Three steering fins and their drives sit in this pressure-tight tail section. Distances run aft from the shoulder where its skin meets the hull ahead. Forward of that, it enters a 262 mm bore, 40 mm deep, and is sealed there; the first 19 mm of that bore are 265 mm wide, and six M6 screws come in through them. At 260 mm a motor housing with a 155.9 mm spigot, 34 mm long, plugs in; next to its shoulder the spigot is 158.9 mm for 12.5 mm, and takes six M5 screws. The outside follows a 1540 mm radius from 298 mm down to 183 mm.

At 185 mm, 120 degrees apart, sit three shaft cartridges with 41.9 mm sealed spigots and 66 mm flanges, seated 98 mm from the axis. At 60 bar the sea pushes each inward with 8.4 kN. The drives come in from the front on a 190 mm disc, 10 mm thick, whose aft face stops at 155 mm. A strobe with a 1/2-20 UNF thread stands on top at 20 mm. A zinc anode, 50 mm across, sits on one M6 screw at 190 mm, 68 degrees from the top toward port, and protects the housing and the cartridges. A board plate is held on the front end by four M4 screws. Twelve are needed a year, on a lathe that swings 300 mm.

Everything here is round about one axis except the ports, and the largest diameter is 298 mm, just within the lathe. So the housing is turned from hollow 6061-T6 bar, and the ports are then milled and bored.

The bore steps down with the tail: 226 mm for the first 120 mm, a cone to the 190 mm seat of the drive disc, then 156 mm. Away from joints and ports the skin is at least 15.4 mm thick, and hoop stress 53 MPa.

At the fins the small bore leaves 35 mm of metal. Flange pockets cut to 98 mm from the axis still have 20 mm beneath them for the 42 mm sealed bores, each with a tapered lead-in for its O-ring. Only at the pockets' front edge, above the disc's seat, is the metal down to 3 mm, over a span of under 4 mm.

The front spigot carries two O-rings on a smaller step than its screw threads, so the seals pass the screw holes in the hull's wider mouth untouched. The housing is hard anodised and painted, but the threads for the anode and for the cartridges' screws stay bare, so that the anode can protect both.

CAD program (CadQuery, mm):

```python
"""Fin housing. z runs aft from the shoulder, x points up and y to port; clock angles run from the top toward port.

Constants that end in _Y are distances from the vehicle's nose, where the shoulder lies at 3600.
"""

from math import cos, radians, sin, sqrt
import cadquery as cq

HULL_R = 162
LEAD_R, LEAD_L = 1, 1.73  # 30 degree lead-in for the O-rings
MOUTH_R = 1.5
FIT = 0.04  # a side, off each large spigot
ANODISE = 0.025  # a side, off each sealed spigot too: half of the hard coat grows outward on it, and half in its bore
HULL_FIT = FIT + ANODISE
PIN_PRESS = 0.02
GROOVE_W = 4.8
GROOVE_H = 2.75
PORT_D, PORT_L = 12.7, 12  # 1/2-20 UNF bulkhead connector port
PORT_FACE_D = 28
OGIVE_Y, OGIVE_R = 3400, 1540
CONE_Y = 3600
MOTOR_Y = 3860
CONE_SEAT_R, CONE_SPIGOT, CONE_IN, CONE_SCREW_Y = 131, 40, 113, 3589
MOTOR_SEAT_R, MOTOR_SPIGOT, MOTOR_SCREW_Y = 78, 34, 3851
TAIL_GROOVES, TAIL_LAND, TAIL_CLOCKS = (4, 12), 19, range(30, 360, 60)  # grooves and sealing bore, from each spigot's end
STROBE_Y = 3620
STROBE_FACE = 143
SHORE_CLOCK = 68
SHORE_D = 56
TAIL_ANODE_Y, TAIL_ANODE_FACE = 3790, 103  # the zinc anode's; SHORE_CLOCK and SHORE_D are its clock angle and the width of its flat
PLATE_BOLT_R = 122
PLATE_CLOCKS = (70, 110, 250, 290)
FIN_Y = 3785
FIN_CLOCKS = (0, 120, 240)
CARTRIDGE_D = 42
CARTRIDGE_FACE = 98
CARTRIDGE_FLANGE_D = 66
CARTRIDGE_PCD = 53
CARRIER_Y = 3745
CARRIER_T = 10
CARRIER_R = 95
CARRIER_BOLT_R = 87
PITCH = {4: 0.7, 5: 0.8, 6: 1}
TAP_DRILL = {4: 3.3, 5: 4.2, 6: 5, PORT_D: 11.5}
CLEAR = {5: 5.5}
SUNK_HEAD = 2.24
FLIP = cq.Location((0, 0, 0), (1, 0, 0), 180)


def radial(clock, z, r=0):
    return cq.Location((0, 0, 0), (0, 0, 1), clock) * cq.Location((r, 0, z), (0, 1, 0), 90)


def polar(r, angle):
    return r * cos(radians(angle)), r * sin(radians(angle))


def around(r, clocks, z, facing=cq.Location()):
    return [cq.Location((*polar(r, c), z)) * facing for c in clocks]


def tail_r(y):
    return HULL_R - OGIVE_R + sqrt(OGIVE_R**2 - (y - OGIVE_Y) ** 2)


def turned(points):
    """A round piece about z from its half section."""
    return cq.Workplane("XZ").polyline(points).close().revolve(360, (0, 0, 0), (0, 1, 0))


def bores(places, d, depth, mouth=None):
    """The room that a drill, tap, reamer or countersink takes out; each place has z out of the metal."""
    mouth = mouth or [(d / 2, 1)]
    tool = turned([(0, mouth[0][1]), *mouth, (d / 2, -depth), (0, -depth - 0.3 * d)]).val()
    return [tool.moved(at) for at in places]


def tapped(places, m, thread, depth=None):
    d = TAP_DRILL[m]
    return bores(places, d, depth or thread + 3 * PITCH[m], [(m / 2, 1), (m / 2, -thread), (d / 2, -thread)])


def sunk(places, m, depth):
    d, sink = CLEAR[m], SUNK_HEAD * m
    return bores(places, d, depth, [(sink / 2 + 3, 3), (d / 2, (d - sink) / 2)])


def pinned(places, d, depth):
    return bores(places, d - PIN_PRESS, depth)


DIAGONALS = (45, 135, 225, 315)
MOTOR_SCREWS = [radial(c, MOTOR_SCREW_Y - CONE_Y, tail_r(MOTOR_SCREW_Y) - 0.6) for c in TAIL_CLOCKS]
STROBE_SEAT = radial(0, STROBE_Y - CONE_Y, STROBE_FACE)
TAIL_ANODE_SEAT = radial(SHORE_CLOCK, TAIL_ANODE_Y - CONE_Y, TAIL_ANODE_FACE)
CARTRIDGE_SEATS = [radial(c, FIN_Y - CONE_Y, CARTRIDGE_FACE) for c in FIN_CLOCKS]
CARRIER_STEP, CARRIER_CLOCKS, CARRIER_DOWEL = CARRIER_Y + CARRIER_T - CONE_Y, (60, 180, 300), (75,)
FIN_HOUSING_HOLES = [
    *tapped([seat * at for seat in CARTRIDGE_SEATS for at in around(CARTRIDGE_PCD / 2, DIAGONALS, 0)], 4, 11),
    *tapped([STROBE_SEAT], PORT_D, PORT_L + 3, 33),
    *tapped(around(PLATE_BOLT_R, PLATE_CLOCKS, -CONE_SPIGOT, FLIP), 4, 9),
    *tapped([radial(c, CONE_SCREW_Y - CONE_Y, CONE_SEAT_R + MOUTH_R) for c in TAIL_CLOCKS], 6, 10, 12),
    *tapped(around(CARRIER_BOLT_R, CARRIER_CLOCKS, CARRIER_STEP, FLIP), 5, 12),
    *pinned(around(CARRIER_BOLT_R, CARRIER_DOWEL, CARRIER_STEP, FLIP), 4, 6),
    *sunk(MOTOR_SCREWS, 5, 19),
    *tapped([TAIL_ANODE_SEAT], 6, 11),
]


def tail_spigot(r, length):
    """Its O-rings lie on a smaller step than its screws."""
    return [(r - 0.6, -length), (r, 2 - length), (r, TAIL_LAND + 1 - length), (r + MOUTH_R, TAIL_LAND + 1 + MOUTH_R - length), (r + MOUTH_R, 0)]


def tail_seat(r, face, length):
    land = face - length + TAIL_LAND
    return [(r, land), (r + LEAD_R, land + LEAD_L), (r + MOUTH_R, land + LEAD_L), (r + MOUTH_R, face)]


CONE_R = CONE_SEAT_R - HULL_FIT
CONE_L = MOTOR_Y - CONE_Y
CONE_OUT = [*tail_spigot(CONE_R, CONE_SPIGOT), (tail_r(CONE_Y), 0)]
CONE_BORE = [
    (CONE_IN + 1, -CONE_SPIGOT),
    (CONE_IN, 1 - CONE_SPIGOT),
    (CONE_IN, 120),
    (CARRIER_R, CARRIER_STEP - CARRIER_T),
    (CARRIER_R, CARRIER_STEP),
    (MOTOR_SEAT_R, CARRIER_STEP),
    *tail_seat(MOTOR_SEAT_R, CONE_L, MOTOR_SPIGOT),
]

housing = (
    cq.Workplane("XZ")
    .polyline(CONE_OUT)
    .threePointArc((tail_r((CONE_Y + MOTOR_Y) / 2), CONE_L / 2), (tail_r(MOTOR_Y), CONE_L))
    .polyline(CONE_BORE[::-1], includeCurrent=True)
    .close()
    .revolve(360, (0, 0, 0), (0, 1, 0))
)
seals = (
    cq.Workplane("XZ")
    .pushPoints([(CONE_SEAT_R - GROOVE_H / 2, z - CONE_SPIGOT + GROOVE_W / 2) for z in TAIL_GROOVES])
    .rect(GROOVE_H, GROOVE_W)
    .revolve(360, (0, 0, 0), (0, 1, 0))
)
housing = housing.cut(seals)

flange_r, bore_r = CARTRIDGE_FLANGE_D / 2 + 0.5, CARTRIDGE_D / 2
cartridge = turned([(0, 30), (flange_r, 30), (flange_r, 0), (bore_r + LEAD_R, 0), (bore_r, -LEAD_L), (bore_r, -30), (0, -30)])
for seat in CARTRIDGE_SEATS:
    housing = housing.cut(cartridge.val().moved(seat))

for seat, d in ((STROBE_SEAT, PORT_FACE_D), (TAIL_ANODE_SEAT, SHORE_D)):
    housing = housing.cut(cq.Workplane("XY").circle(d / 2).extrude(20).val().moved(seat))

for hole in FIN_HOUSING_HOLES:
    housing = housing.cut(hole)

result = housing
```
